- **Job:** carry a camera and gripper head on a robot's tool flange, and bring it back to the same place after removal.
- **Datum:** centre of the flange's face; x across, y up, z forward.
- **Flange, ISO 9409-1-50-4-M6:** recess 31.5 mm, 6 mm deep; four M6 threads on a 50 mm circle at 45°; a 6 mm dowel at y = 25 stands 6 mm out and mustn't work loose forward.
- **Gripper's seat, in front:** foot 86 x 32 mm about the centre; M4 screws from the front at x = ±38, y = -10 and 3; 3 mm dowels at x = ±38, y = 11. Its walls start at x = ±22.
- **Electronics box, in front:** x = ±42, y = -83 to -24; M3 screws from behind at x = ±36, y = -30 and -77.
- **Load:** 5 kg, up to 230 mm ahead.
- **Surroundings:** humid greenhouse.
- **Number:** 200 a year.

This is a flat adapter with close positions on both faces, so it is milled from flat bar of aluminium 6061-T6, as a 10 mm plate in one piece with its spigot. At 200 a year it needs no tooling, and it weighs about 0.3 kg. Paint protects it, except on the spigot, the face that lies on the flange and the holes, which are masked: a coat of 0.05 mm would bring the spigot to 31.59 mm, too thick for the recess.

The 31.49 mm spigot, 5 mm long, centres it in the flange's recess, and the dowel sets its angle. The dowel's hole is blind, 6.5 mm deep, so the plate itself shuts the dowel in.

The load's moment is 5 × 9.81 × 0.23 = 11 N m, which four M6 screws take easily. Their heads reach out to x = 22.7 mm, under the seat's walls. They are therefore sunk: 3.5 mm of plate stays beneath them, and they end 0.5 mm below the surface.

The M4 holes are tapped, and the 3 mm dowel holes are reamed tight. The outline is a half circle of 46 mm radius above and runs down to y = -83 behind the box.

The part in CadQuery (millimetres):

```python
"""Head plate."""

import cadquery as cq

CLEAR = {2: 2.4, 2.5: 2.9, 3: 3.4, 4: 4.5, 5: 5.5, 6: 6.6, 8: 9}
LEAD = 0.5
SLIDE = 0.1
GEAR_FIT = 0.01
DOWEL_GRIP = 0.02

# the tool's screw circle: thread, number, diameter, first angle
TOOL_SCREW_M, TOOL_SCREW_COUNT, TOOL_SCREW_PCD, TOOL_SCREW_START = 6, 4, 50, 45
TOOL_RECESS = 31.5
TOOL_PIN = 6
PLATE_R, PLATE_T, PLATE_SKIRT = 46, 10, -66
PLATE_COUNTERBORE, PLATE_SEAT, PLATE_SPIGOT = 11, 3.5, (TOOL_RECESS - GEAR_FIT, 5)  # the spigot enters the recess of ISO 9409-1
PLATE_PIN_DEPTH = 6.5  # blind, so that it shuts the flange's dowel in
BOX_X = 42
BOX_Y = -83
BOX_SCREWS = [(x * 36, y) for x in (1, -1) for y in (-30, -77)]
CRADLE_SCREWS = [(x * 38, y) for x in (1, -1) for y in (-10, 3)]
CRADLE_DOWELS = [(38, 11), (-38, 11)]
HEAD_DOWEL = 3

# outline
part = (
    cq.Workplane("XY")
    .moveTo(-PLATE_R, 0)
    .lineTo(-PLATE_R, PLATE_SKIRT)
    .lineTo(-BOX_X, BOX_Y)
    .lineTo(BOX_X, BOX_Y)
    .lineTo(PLATE_R, PLATE_SKIRT)
    .lineTo(PLATE_R, 0)
    .threePointArc((0, PLATE_R), (-PLATE_R, 0))
    .close()
    .extrude(PLATE_T)
    .edges("|Z")
    .edges("not >Y")
    .fillet(4)
)

# spigot
d, length = PLATE_SPIGOT
spigot = cq.Workplane("XY").circle(d / 2).extrude(-length).faces("<Z").edges().chamfer(LEAD)
part = part.union(spigot)

# holes from the top
part = (
    part.faces(">Z")
    .workplane(origin=(0, 0, PLATE_T))
    .pushPoints(CRADLE_DOWELS)
    .hole(HEAD_DOWEL - DOWEL_GRIP)
    .polarArray(TOOL_SCREW_PCD / 2, TOOL_SCREW_START, 360, TOOL_SCREW_COUNT)
    .cboreHole(CLEAR[TOOL_SCREW_M], PLATE_COUNTERBORE, PLATE_T - PLATE_SEAT)
    .pushPoints(CRADLE_SCREWS)
    .hole(4)
    .pushPoints(BOX_SCREWS)
    .hole(CLEAR[3])
)

# pin hole from below
pin = (
    cq.Workplane("XY")
    .moveTo(0, TOOL_SCREW_PCD / 2)
    .circle((TOOL_PIN + SLIDE) / 2)
    .extrude(PLATE_PIN_DEPTH)
)

result = part.cut(pin)
```
